A timer's clear front dial has to turn a potentiometer on a live circuit board. We need the link between them, 100,000 a year, fitted from the front as the last part.

All depths are from the dial's face. The dial has a round seat 9.5 mm across, 0.5 deep at its edge and 1.2 in the middle. Openings in the seat reach out to 9.2 across and must be covered against dust. From there a hole runs to the hub's end at 6.0; it is 2.8 round with two flats 1.7 apart. The board, from 8.5 to 9.5, has a 4.0 hole. The potentiometer's rotor follows, from 9.5 to 14, with a 2.8 hole and flats 1.5 apart.

The rotor needs 10 mNm to turn; the dial has its own end stops. Play between dial and rotor would falsify the setting. The link must not fall out.

Fingers reach the front end and the rear end sits among live parts, so the shaft is plastic. Acetal suits the snap, and the part is moulded lying, parted through its axis.

The shaft is 2.7 round with flats 1.4 apart and reaches the rotor's far end at 14. Small crush ribs on the flats take out the play: 1.78 over them in the dial and 1.58 in the rotor, 0.04 tight a side. The rotor's ribs must first pass through the dial, and its 1.7 flats let them through freely.

Two barbs snap out behind the hub, with 0.15 of end play. They overlap the hole by 0.25 each. A slit 9 long and 1 wide lets the sides bend inwards, at a strain of about 12 x 0.25 x 0.85 / 9² = 3%, once.

The 9.4 head fills the dial's seat and covers its openings. A 0.3 chamfer at the tip finds the rotor.

CAD program (CadQuery, mm):

```python
"""Dial shaft."""

import cadquery as cq

PLAY = 0.1
LATCH_PLAY = 0.15
CRUSH = 0.04  # a side, in press fits and on crush ribs
COLLAR_X = 54.6
POT_H = 4.5
ROTOR_FLATS = 1.5
DIAL_X = 60.5
HEAD_D, HEAD_RIM, HEAD_T = 9.4, 0.5, 1.2
CATCH = 0.3
SHAFT_D, SHAFT_FLATS, DIAL_FLATS, SHAFT_L, SLIT_L = 2.7, 1.4, 1.7, 14, 9
HUB_END = COLLAR_X - PLAY - DIAL_X


def dome(d, rim, height):
    """A round head on z = 0 with a spherical face."""
    rise = height - rim
    radius = ((d / 2) ** 2 + rise**2) / (2 * rise)
    return (
        cq.Workplane("XZ")
        .lineTo(d / 2, 0)
        .lineTo(d / 2, rim)
        .radiusArc((0, height), -radius)
        .close()
        .revolve(360, (0, 0, 0), (0, 1, 0))
    )


def keyway(flats, more=PLAY):
    """The shaft's two-flat section."""
    return cq.Sketch().circle((SHAFT_D + more) / 2).rect(flats, 2 * SHAFT_D, mode="i")


shaft = (
    cq.Workplane("XY")
    .placeSketch(keyway(SHAFT_FLATS, 0))
    .extrude(-SHAFT_L)
    .faces("<Z")
    .edges()
    .chamfer(0.3)
)

# barbs beside a slit snap behind the dial's hub
barb_top = HUB_END - LATCH_PLAY
barbs = (
    cq.Workplane("XZ")
    .polyline(
        [
            (0, barb_top - 1.2),
            (SHAFT_D / 2 - PLAY, barb_top - 1.2),
            (SHAFT_D / 2 + CATCH, barb_top),
            (0, barb_top),
        ]
    )
    .close()
    .revolve(360, (0, 0, 0), (0, 1, 0))
    .intersect(cq.Workplane("XY").box(SHAFT_FLATS, HEAD_D, 2 * SHAFT_L))
)
shaft = shaft.union(barbs)

# crush ribs, tight in dial and rotor
for flats, z in ((DIAL_FLATS, (HUB_END - HEAD_T) / 2), (ROTOR_FLATS, POT_H / 2 - SHAFT_L)):
    ribs = (
        cq.Workplane("XZ", origin=(0, 0, z))
        .pushPoints([(0, 0, -0.85), (0, 0, 0.85)])
        .box(flats + 2 * CRUSH, 3.6, 0.4)
        .edges("|Y")
        .fillet(0.7)
    )
    shaft = shaft.union(ribs)

slit = (
    cq.Workplane("YZ", origin=(0, 0, HUB_END))
    .slot2D(SLIT_L, 1, 90)
    .extrude(SHAFT_FLATS, both=True)
)
shaft = shaft.cut(slit)

head = dome(HEAD_D, HEAD_RIM, HEAD_T).rotate((0, 0, 0), (1, 0, 0), 180)
draft = cq.Workplane(obj=cq.Solid.makeCone(HEAD_D / 2, 0, PLAY))  # draft

result = shaft.union(head).union(draft)
```
